Under the top plate of a robot sander, two 12 x 28 x 8 ball bearings carry a belt-driven shaft, and this part holds them. Measured down from the plate's underside, the datum, the stack of bearings, 14 mm spacer and spring washer runs from 2 mm to 33.4 mm, so it is 31.4 mm long; the plate has a 24 mm bore, 4.5 mm deep, four countersunk M4 screws on a 36 mm circle at 45° and four 3 mm air holes on a 38 mm circle at 0°. A rubber bellows with a 44 mm cuff, 12 mm long, is tied round the part and must breathe through those air holes. The belt pulls with up to 500 N, 15 mm above the datum. The outer rings must slide in by hand. Yearly need: 200.

Both bearings must share one axis, so a single 28.01 mm bore takes them, cut in the same chucking as the outside. The material is 6061. The belt loads the upper bearing with 500 × 44/22 = 1,000 N, which presses the seat with 1,000/(28 × 8) = 4.5 MPa.

A 2 mm lip at the top backs the spring washer. A groove for a standard 28 mm circlip closes the stack below, so no second cover is needed. A 24 mm pilot, 4 mm high, centres the part in the plate.

The top 17 mm is a collar of 44 mm. It takes the M4 threads and is the seat for the bellows. Below it the body shrinks to 34 mm, which leaves 2.3 mm of wall at the circlip groove. The step also lets four 3 mm vents run straight down through the collar and come out beside the body, inside the bellows.

The model, in FreeCAD:

```python
"""Upper housing. Holds the hollow shaft's bearings: the lower one lies on a circlip, the upper one floats under a wave washer. It is the slim bellows' upper collar."""

import math
import FreeCAD as App
import Part
from FreeCAD import Vector

DECK_Z = 292
LEAD = 0.5  # lead-in chamfer
PILOT_PLAY = 0.04  # comes off each pilot's diameter
PITCH = {3: 0.5, 4: 0.7, 5: 0.8, 6: 1, 8: 1.25}
BEARING_D = 28
BEARING_W = 8
BEARING_SEAT = BEARING_D + 0.01
WAVE_H = 1.4
GROOVE_D = 29.4
GROOVE_W = 1.3
LONG_SPACER = 14
BEARING_STACK, HOUSING_LIP = 2 * BEARING_W + LONG_SPACER, 2
UPPER_STACK_TOP = DECK_Z - HOUSING_LIP - WAVE_H
HOUSING_D, HOUSING_PCD, HOUSING_PILOT_D, HOUSING_PILOT_H, HOUSING_THROAT = 44, 36, 24, 4, 20
UPPER_L, UPPER_COLLAR, UPPER_BODY_D, VENT_D, VENT_PCD = 38, 17, 34, 3, 38


def polar(r, angle, centre=(0, 0)):
    return centre[0] + r * math.cos(math.radians(angle)), centre[1] + r * math.sin(math.radians(angle))


def bolt_circle(pcd, count, start=0, centre=(0, 0)):
    return [polar(pcd / 2, start + 360 * k / count, centre) for k in range(count)]


def broken(corners):
    """The points of a half section (r, z); a third number is that corner's chamfer."""
    points = []
    for before, here, after in zip(corners[-1:] + corners, corners, corners[1:] + corners[:1]):
        for other in (before, after) if len(here) > 2 else ():
            share = here[2] / math.dist(here[:2], other[:2])
            points.append((here[0] + (other[0] - here[0]) * share, here[1] + (other[1] - here[1]) * share))
        if len(here) == 2:
            points.append(here)
    return points


def half_section(corners):
    points = [Vector(r, 0, z) for r, z in broken(corners)]
    return Part.Face(Part.makePolygon(points + points[:1]))


def drill(shape, points, z, d, depth):
    """Holes that go down from the height z."""
    return shape.cut([Part.makeCylinder(d / 2, depth, Vector(x, y, z - depth)) for x, y in points])


def tap(shape, points, z, d, depth):
    """Blind metric threads; the core hole goes three pitches deeper."""
    shape = drill(shape, points, z, d, depth)
    return drill(shape, points, z, d - PITCH[d], depth + 3 * PITCH[d])


HOUSING_SCREWS = bolt_circle(HOUSING_PCD, 4, 45)
VENTS = bolt_circle(VENT_PCD, 4)
PILOT_R = (HOUSING_PILOT_D - PILOT_PLAY) / 2
HOUSING_HEAD = [(BEARING_SEAT / 2, -HOUSING_LIP), (HOUSING_THROAT / 2, -HOUSING_LIP), (HOUSING_THROAT / 2, HOUSING_PILOT_H), (PILOT_R, HOUSING_PILOT_H, LEAD), (PILOT_R, 0), (HOUSING_D / 2, 0, 0.3)]
UPPER_SECTION = [*HOUSING_HEAD, (HOUSING_D / 2, -UPPER_COLLAR, 1), (UPPER_BODY_D / 2, -UPPER_COLLAR), (UPPER_BODY_D / 2, -UPPER_L, LEAD), (BEARING_SEAT / 2, -UPPER_L, LEAD)]
UPPER_GROOVE = UPPER_STACK_TOP - BEARING_STACK - GROOVE_W - DECK_Z
HOUSING_THREAD = 11.5

housing = half_section(UPPER_SECTION).revolve(Vector(0, 0, 0), Vector(0, 0, 1), 360)
housing = housing.cut(Part.makeCylinder(GROOVE_D / 2, GROOVE_W, Vector(0, 0, UPPER_GROOVE)))
housing = tap(housing, HOUSING_SCREWS, 0, 4, HOUSING_THREAD)
housing = drill(housing, VENTS, 0, VENT_D, UPPER_COLLAR)  # the bellows breathes into the belt's housing

result = housing
Part.show(result)
```
